Spray hose has to be carried along the underside of a drone's arm. The arm is a 40 mm carbon tube and the hose is 8 mm polyurethane, running parallel to it. Each clip supports under 1 N of filled hose, but must not creep along the tube with vibration or crush the hose.

Clips go on over the tube's free end before the motor is fitted, and the hose is pushed through afterwards. The tube must not be drilled. Sun, rain and farm chemicals; fitted with common hand tools. Quantity: 3,000 a year.

One moulded loop does both jobs. A 40 mm ring for the tube and an 8 mm eye for the hose are joined by a 1.5 mm slit, and a single M3 bolt across the slit tightens both. PA6 without glass fibre is tough enough to flex each time, and 3,000 a year carries a simple two-part mould. It is moulded black, with carbon black in it, because uncoloured PA6 turns brittle in the sun.

The clip is 8 mm wide with 2.5 mm walls. It parts on its middle plane, and every wall has 0.6 degrees of draft from there.

The hose runs 36 mm below the tube's axis. That leaves 7 mm between the outsides of the two rings, enough for the bolt's 5.5 mm head. The lugs are 10 mm across the slit.

Even with the slit fully closed, the eye loses only 1.5 mm of circumference, about 0.5 mm of diameter, so the hose stays open. The bolt hole is drilled after moulding.

The model, in CadQuery:

```python
"""Hose clip."""

import math
import cadquery as cq


def tan(a): return math.tan(math.radians(a))


CLEAR = {3: 3.4, 4: 4.5, 5: 5.5}  # ISO 273 medium
DRAFT = 0.6  # degrees, on every moulded wall
TUBE_D = 40
CLIP_W, CLIP_WALL, CLIP_SCREW, CLIP_EYE, CLIP_SLIT = 8, 2.5, 27, 36, 1.5
HOSE_D = 8
CLIP_LUG = 5


def turned(profile, y):
    """Revolves (diameter, height) points about the z direction at y."""
    return (
        cq.Workplane("XZ", origin=(0, y, 0))
        .polyline([(d / 2, z) for d, z in profile])
        .close()
        .revolve(360, (0, 0), (0, 1))
    )


def clip_disc(d, y, lean):
    half = CLIP_W / 2
    return turned([(0, -half), (d + 2 * lean, -half), (d, 0), (d + 2 * lean, half), (0, half)], y)


def clip_web(width, lean):
    half = CLIP_W / 2
    side = [(width + lean, -half), (width, 0), (width + lean, half)]
    return (
        cq.Workplane("XZ")
        .polyline([*side, *[(-x, -z) for x, z in side]])
        .close()
        .extrude(CLIP_EYE)
    )


def clip_moulding():
    """The tube runs along z; the hose lies toward -y. All walls have draft from the middle plane."""
    lean = CLIP_W / 2 * tan(DRAFT)
    return (
        clip_disc(TUBE_D + 2 * CLIP_WALL, 0, -lean)
        .union(clip_disc(HOSE_D + 2 * CLIP_WALL, -CLIP_EYE, -lean))
        .union(clip_web(CLIP_LUG, -lean))
        .cut(clip_disc(TUBE_D, 0, lean))
        .cut(clip_disc(HOSE_D, -CLIP_EYE, lean))
        .cut(clip_web(CLIP_SLIT / 2, lean))
    )


screw_hole = (
    cq.Workplane("YZ", origin=(0, -CLIP_SCREW, 0))
    .circle(CLEAR[3] / 2)
    .extrude(CLIP_LUG + 1, both=True)
)

result = clip_moulding().cut(screw_hole)
```
